- Closes the rear of a robot's servo motor, and carries its rear bearing and brake.
- Datum: the housing's rear end, on the axis.
- Housing: octagonal, 130 mm across flats with 22 mm bevels, bore 114.91 mm. Two M6 threads lie opposite each other on a 134 mm circle, at the corners. The windings begin 5 mm inside.
- Bearing: 6004 (20 × 42 × 12 mm), from 4 mm inside the datum to 8 mm behind it. The front bearing fixes the shaft lengthwise.
- Brake: 110 mm across, seated 13 mm behind the datum, three M5 screws on a 100 mm circle. Torque 25 N m.
- Rear cap: same octagon, two M5 screws at the other two corners of the 134 mm circle.
- Three motor wires, 2 mm each, pass 50 mm from the axis, between two brake screws.
- Runs hot. 24 a year.

Bearing seat and spigot must share one axis, so both are turned in one setting from 6061-T6 bar. The octagon and the holes are milled afterwards.

The disc is 13 thick, which puts the brake where it belongs. A spigot of 114.81 enters the housing by 4 and stops 1 short of the windings.

The bearing's seat is 42.03, a slip fit filled with retaining compound. It is 12.3 deep for a ring of 12. The ring can therefore find its place along the shaft before the compound sets, and does not fight the front bearing. A lip 4.7 thick stays behind it.

The brake's 25 N m loads each M5 sideways with 25/0.05/3 = 170 N, which its clamping force holds by friction. The two M6 heads are sunk 6.5, so the cap lies flat over them; the brake ends 6.5 short of their pockets. The other two corners are tapped M5 for the cap. An 8 mm hole lets the wires through.

The model, in CadQuery:

```python
"""Large motor rear shield. z = 0 is the motor's mounting face; the housing's rear end lies at z = -142, and the brake's side looks toward -z."""

import math
import cadquery as cq

CLEAR = 6.6  # ISO 273, medium
GLUE = 0.03
SLIP = 0.1
CAP_HEAD = 10  # ISO 4762: head
AF, BEVEL = 130, 22
FT, JACKET = 18, 124
TIE, TIE_M = 134, 6
STATOR = 115
REAR = (20, 42, 12)
BRAKE_D, BRAKE_M = 110, 5
SHRINK = 0.09
SPIGOT = 4
LEAD_ANGLE = -60

jacket_end = -FT - JACKET
brake_face = jacket_end - REAR[2] - 1
rim = jacket_end - brake_face
seat = REAR[1] + GLUE
spigot = STATOR - SHRINK - SLIP
cap_thread = min(TIE_M, 5)
lead_d = BRAKE_M - 1

a, b = AF / 2, AF / 2 - BEVEL
octagon = [(a, -b), (a, b), (b, a), (-b, a), (-a, b), (-a, -b), (-b, -a), (b, -a)]

blank = (
    cq.Workplane("XY", origin=(0, 0, brake_face))
    .polyline(octagon).close().extrude(rim)
    .union(cq.Workplane("XY", origin=(0, 0, brake_face)).circle(spigot / 2).extrude(rim + SPIGOT))
)
blank = (
    blank.copyWorkplane(cq.Workplane("XY", origin=(0, 0, jacket_end + SPIGOT)))
    .pushPoints([(0, 0)])
    .cboreHole(seat - 6, seat, REAR[2] + 0.3)
)
blank = blank.faces(">Z").edges().chamfer(0.4)
blank = blank.edges("%CIRCLE").edges(cq.selectors.RadiusNthSelector(0)).chamfer(0.4)

# The brake's side, looking toward -z
brake_side = cq.Workplane(cq.Plane((0, 0, brake_face), (1, 0, 0), (0, 0, -1)))
lead = math.radians(-LEAD_ANGLE)
lead_r = BRAKE_D / 2 - 5

result = (
    blank.copyWorkplane(brake_side)
    .polarArray(TIE / 2, 45, 360, 2)
    .cboreHole(CLEAR, CAP_HEAD + 1, TIE_M + 0.5, rim)
    .polarArray(TIE / 2, 135, 360, 2)
    .hole(cap_thread, rim)
    .polarArray((BRAKE_D - 10) / 2, 0, 360, 3)
    .hole(BRAKE_M)
    # Where the stator's lead passes the rear shield and the brake
    .pushPoints([(lead_r * math.cos(lead), lead_r * math.sin(lead))])
    .hole(2 * lead_d)
)
```
